Each end of a drone's skid, a tube of 10 mm outside, needs a soft end piece that touches the ground before anything else does; the lowest hard part nearby reaches 6.8 mm below the tube's axis. A bad landing puts 74 N on one of them, it stands outdoors on grass and gravel, it has to stay on in use yet be replaced by hand, and 1,600 are fitted a year.

Grip without screws or glue points to rubber stretched over the tube. The bore is 9.5 mm for a 10 mm tube and 17 mm deep, and a 3 mm end wall covers the cut edge. I choose EPDM because it stands sun and weather.

The ground is met by a middle rib, 18.5 mm across and about 6 mm wide. Its 9.25 mm radius leaves 2.45 mm of squeeze before the hard part touches. Over the tube the rib is 4.25 mm thick.

Between the rib and a 16.4 mm flange at each end, the body narrows to 14 mm, which saves rubber and lets the rib give. These necks would lock in a mould that opened along the axis. So the halves part in a plane through it, and a pin forms the bore. All outer edges are rounded.

The model, in build123d:

```python
"""Foot."""

from build123d import *

FOOT_D, FOOT_LENGTH, FOOT_END, FOOT_BORE = 18.5, 20, 3, 9.5
FOOT_FLANGE_D, FOOT_NECK_D, FOOT_FLANGE, FOOT_RIB = 16.4, 14, 3.5, 6
UP = (Align.CENTER, Align.CENTER, Align.MIN)


def outline(corners):
    """A polygon from corners (x, y) or (x, y, fillet radius)."""
    with BuildSketch(mode=Mode.PRIVATE) as sketch:
        with BuildLine():
            Polyline(*[c[:2] for c in corners], close=True)
        make_face()
        for x, y, radius in (c for c in corners if len(c) == 3):
            fillet(sketch.vertices().sort_by_distance((x, y, 0))[0], radius)
    return sketch.sketch


def section(corners):
    """The half section (radius, height) of a round piece."""
    return Plane.XZ * outline(corners)


def foot_body():
    """Two flanges and a middle rib; z = 0 is the open end."""
    flange, neck, rib, middle = FOOT_FLANGE_D / 2, FOOT_NECK_D / 2, FOOT_D / 2, FOOT_LENGTH / 2
    half = [(flange, 0, 1.2), (flange, FOOT_FLANGE - 0.5, 1), (neck, FOOT_FLANGE + 0.5, 1), (neck, middle - FOOT_RIB / 2 - 0.5, 0.8), (rib, middle - FOOT_RIB / 2, 1)]
    with BuildPart() as foot:
        revolve(section([(0, 0), *half, *[(r, FOOT_LENGTH - z, f) for r, z, f in half[::-1]], (0, FOOT_LENGTH)]), Axis.Z)
    return foot.part


with BuildPart() as foot:
    add(foot_body())
    Cylinder(FOOT_BORE / 2, FOOT_LENGTH - FOOT_END, align=UP, mode=Mode.SUBTRACT)

result = foot.part
```
